- Six keys for a handheld instrument used in dusty rooms, worked by the thumb. Each must close a pair of gold pads on the circuit board after 1 mm, by a conductive pill 3.5 mm across and 0.5 mm thick.
- Datum: X from the centre line, Y from the case's foot, Z up from the board's face.
- Case panel: underside at Z 4.6, outside at Z 7.4.
- Holes for five keys, 7.4 mm along Y: 8 mm wide at (0, 67.1), 8.5 mm at (±12, 67.1), 8.6 mm at (±8.9, 56.1). The outer sides of the last four lean outward by 1.7 mm as Y rises; their widths are taken at mid-height.
- The sixth, at (0, 38.6), works a hard key with a socket 6.8 × 5.2 mm at its mouth, roof at Z 8.9.
- Case ribs come down to Z 0.8 at Y 32, 50.4, 61.6 and 72.8.
- Screw bosses 5 mm across stand at (±13.5, 38).
- The instrument finds gas leaks with a tin dioxide sensor, which silicone vapour poisons.
- 50,000 sets a year.

Six separate switches would leave six ways in for dust. One silicone mat, compression moulded over the pills, makes keys, return springs and dust cover together. Freshly moulded silicone gives off vapour that can dull the gas sensor, so the mats are baked after moulding, for 4 hours at 200 °C in an oven fed with fresh air, before they go into the case. The bake shrinks them a little further, so the mould must allow for it: the sizes here are those of the baked mat. The note at the head of the program calls for both.

The mat is 1 mm thick, so the case ribs squeeze it by 0.2 mm and hold it. It narrows to 17 mm between the screw bosses.

Each key hangs on a conical web 0.35 mm thick, which buckles under the thumb, at an estimated 2 N, and pushes the key back. The hollow beneath is 1.5 mm high: 0.5 mm for the pill and 1 mm of travel. Channels 0.3 mm deep join the hollows, so the air has somewhere to go when a key is pressed.

The five keys clear their holes by 0.2 mm all round. They stand 1.8 mm above the panel and are still 0.8 mm proud when pressed. The sixth is a plain 7 × 5.4 mm plunger, slightly larger than the hard key's socket, which therefore grips it.

The part in FreeCAD (millimetres):

```python
"""Keypad. Z is counted from 3.6 mm below the board's face, which lies at BOARD_TOP.

Bake after moulding, 4 hours at 200 C in fresh air, before assembly: silicone vapour poisons the gas sensor.
Sizes are those of the baked mat.
"""

import FreeCAD as App
import Part
from FreeCAD import Vector

KEY_ROWS = (67.1, 56.1)
KEY_HEIGHT = 7
KEY_TOP = 12.8
KEY_RADIUS = 1.4
STROKE = 1
KEY_SPANS = [(-3.8, 3.8, 0, 0), (8, 16.1, 0.8, 0), (4.8, 13, 0.8, 1)]  # from x, to x, slant of the outer side, row
POWER_Y, POWER_TOP = 38.6, 14
MAT, MAT_OUTLINE = 1, [(8.5, 31), (8.5, 45), (16, 49), (20, 65), (20, 73.6)]
PILL = (3.5, 0.5)
BOARD, BOARD_Z = 1.6, 2
BOARD_TOP = BOARD_Z + BOARD


def both(half):
    return half + [(-x, y) for x, y in reversed(half)]


def outline(corners, radius, z, grow=0):
    """A polygon with rounded corners, grown all round."""
    points = [Vector(x, y, z) for x, y in corners]
    normals = [(b - a).normalize().cross(Vector(0, 0, 1)) for a, b in zip(points[-1:] + points, points)]
    arcs = []
    for p, m, n in zip(points, normals, normals[1:] + normals[:1]):
        centre = p - (m + n) * (radius / (1 + m.dot(n)))
        arcs.append([centre + d * (radius + grow) for d in (m, (m + n).normalize(), n)])
    edges = []
    for arc, following in zip(arcs, arcs[1:] + arcs[:1]):
        edges += [Part.Arc(*arc).toShape(), Part.makeLine(arc[2], following[0])]
    return Part.Wire(edges)


def stack(corners, radius, *layers):
    """A ruled solid through layers (z, growth) of one outline."""
    return Part.makeLoft([outline(corners, radius, z, grow) for z, grow in layers], True, True)


def key_outlines():
    keys = []
    for x0, x1, slant, row in KEY_SPANS:
        y0, y1 = KEY_ROWS[row] - KEY_HEIGHT / 2, KEY_ROWS[row] + KEY_HEIGHT / 2
        corners = [(x1 - slant, y0), (x1 + slant, y1), (x0, y1), (x0, y0)]
        keys += [corners, both(corners)[4:]][:2 if slant else 1]
    return keys


KEYS = key_outlines()


def box(width, length, y):
    return [(u * width / 2, y + v * length / 2) for u, v in ((1, -1), (1, 1), (-1, 1), (-1, -1))]


def uprights(shape, y0, y1):
    """The edges along Z that stand between y0 and y1."""
    return [
        e for e in shape.Edges
        if abs(e.tangentAt(e.FirstParameter).z) > 0.99 and y0 < e.CenterOfMass.y < y1
    ]


PLUNGER, PLUNGER_RADIUS = box(7, 5.4, POWER_Y), 1  # the keypad's sixth key, under the hard power key

base, floor = BOARD_TOP + MAT, BOARD_TOP + STROKE + PILL[1]

points = [Vector(x, y, BOARD_TOP) for x, y in both(MAT_OUTLINE)]
pad = Part.Face(Part.makePolygon(points + points[:1])).extrude(Vector(0, 0, MAT))
pad = pad.makeFillet(1, uprights(pad, 30, 32) + uprights(pad, 73, 74))
pad = pad.makeFillet(2, uprights(pad, 44, 50))

for key in KEYS:
    pad = pad.fuse(
        stack(key, KEY_RADIUS, (base, 1), (base + 1, 0), (KEY_TOP - 0.6, 0), (KEY_TOP - 0.15, -0.3), (KEY_TOP, -0.8))
    )
pad = pad.fuse(stack(PLUNGER, PLUNGER_RADIUS, (base, 1), (base + 1, 0), (POWER_TOP - 1.5, 0)))

# webs 0.35 thick, which snap through at about 2 N
for key, radius in [*((key, KEY_RADIUS) for key in KEYS), (PLUNGER, PLUNGER_RADIUS)]:
    pad = pad.cut(stack(key, radius, (BOARD_TOP, 1.15), (floor - 1.1, 1.1), (floor, 0)))

# channels that let the air pass from key to key
across = [Part.makeBox(20, 1.2, 0.3, Vector(-10, y - 0.6, BOARD_TOP)) for y in KEY_ROWS]
along = Part.makeBox(1.2, KEY_ROWS[0] - POWER_Y, 0.3, Vector(-0.6, POWER_Y, BOARD_TOP))

result = pad.cut(along.multiFuse(across)).removeSplitter()
Part.show(result)
```
